Please design the bottom half of a small radio case for a racing drone, 3,000 a year. Datum: middle of its underside, x forward, z up. Foam tape sticks that underside to the craft.

A circuit board, 43 x 18.4 x 1, must lie with its lower face at z = 3.2. It carries gyros, so it is glued down and must not rattle, and solder tails stick out below it. A pressure sensor on it needs outside air.

The upper half drops over this part. Its inside measures 44.2 x 19.2 at z = 0 and leans in by 2.5° a side. Each long side has two openings at x = ±13, 5.4 wide, from z = 1.2 to 2.8, for holding the halves together without screws. Its rear end has a 16 mm wide opening for plugs, from z = 0 to 12.4.

The upper half leaves a clear outline, so the base is a shallow tray, 44 x 19 mm at the bottom and 3.2 mm high. Its sides lean in by the same 2.5°, which keeps 0.1 mm of play all the way up and frees the plain walls from the mould. At 3,000 a year, moulded ABS gives the snaps without extra pieces.

The floor is 1.2 mm thick and the rim about 1.1 mm. The pocket is 2 mm deep for the solder tails, and the board rests on the rim by 0.7 to 0.9 mm, enough for a bead of glue.

Four barbs, 5 mm wide, stand 0.6 mm out of the long sides at x = ±13. Their slopes face up, so the other half rides over them. Their flat shoulders at z = 1.4 catch its openings with 0.2 mm of play. The mould's lower half can reach up and form these shoulders, but as drawn the wall below them widens by 1.4 x tan 2.5° = 0.06 mm toward the underside and would catch on it. Under each barb that wall must be cut back, by 0.1 mm at z = 0 and running out to nothing at the shoulder. Both halves then pull straight, without slides.

A gap in the rear rim, 6 mm wide and 1.2 mm deep, opens under the plugs and lets air in to the sensor.

The model, in build123d:

```python
"""Receiver base."""

from build123d import *

RECEIVER = (46, 21, 14)
CASE_WALL = 0.9
CASE_DRAFT = 2.5
CASE_PLAY = 0.1
CASE_R = 2
CASE_FILLET = 0.4
BASE_WALL, BASE_RIM_H, CATCH_X, CATCH_W, CATCH_Z, CATCH_H, CATCH_PLAY, BARB = 1.2, 3.2, 13, 5, 1.2, 1.4, 0.2, 0.55
CASE_VENT = (6, 1.2)  # a gap in the base's rim, inside the socket window, lets the air reach the barometer
DOWN = (Align.CENTER, Align.CENTER, Align.MAX)


def both(points):
    """The points and their mirror images across the centre line."""
    return [(x, side * y) for x, y in points for side in (1, -1)]


def case_block(length, width, height, radius, slope, edge=0):
    """A block with round corners whose sides lean in by slope; its top edge may be rounded."""
    with BuildPart() as block:
        with BuildSketch():
            RectangleRounded(length, width, radius)
        extrude(amount=height, taper=slope)
        if edge:
            fillet(block.edges().group_by(Axis.Z)[-1], edge)
    return block.part


length, width = (size - 2 * (CASE_WALL + CASE_PLAY) for size in RECEIVER[:2])
with BuildPart() as base:
    add(case_block(length, width, BASE_RIM_H, CASE_R - CASE_WALL, CASE_DRAFT))
    with Locations(Pos(0, 0, BASE_RIM_H) * Rot(180, 0, 0)):
        add(case_block(length - 2 * BASE_WALL, width - 2 * BASE_WALL, BASE_RIM_H - BASE_WALL, 0.6, 1, CASE_FILLET), mode=Mode.SUBTRACT)
    with Locations((-length / 2, 0, BASE_RIM_H)):
        Box(3 * BASE_WALL, *CASE_VENT, align=DOWN, mode=Mode.SUBTRACT)
    for x, side in both([(CATCH_X, 1), (-CATCH_X, 1)]):
        with BuildSketch(Plane.YZ.offset(x)):
            y, z = width / 2, CATCH_Z + CATCH_PLAY
            Polygon(*[(side * a, b) for a, b in ((y - 0.2, z), (y + BARB, z), (y + BARB, z + 0.3), (y - 0.2, z + CATCH_H))][::side], align=None)
        extrude(amount=CATCH_W / 2, both=True)

result = base.part
```
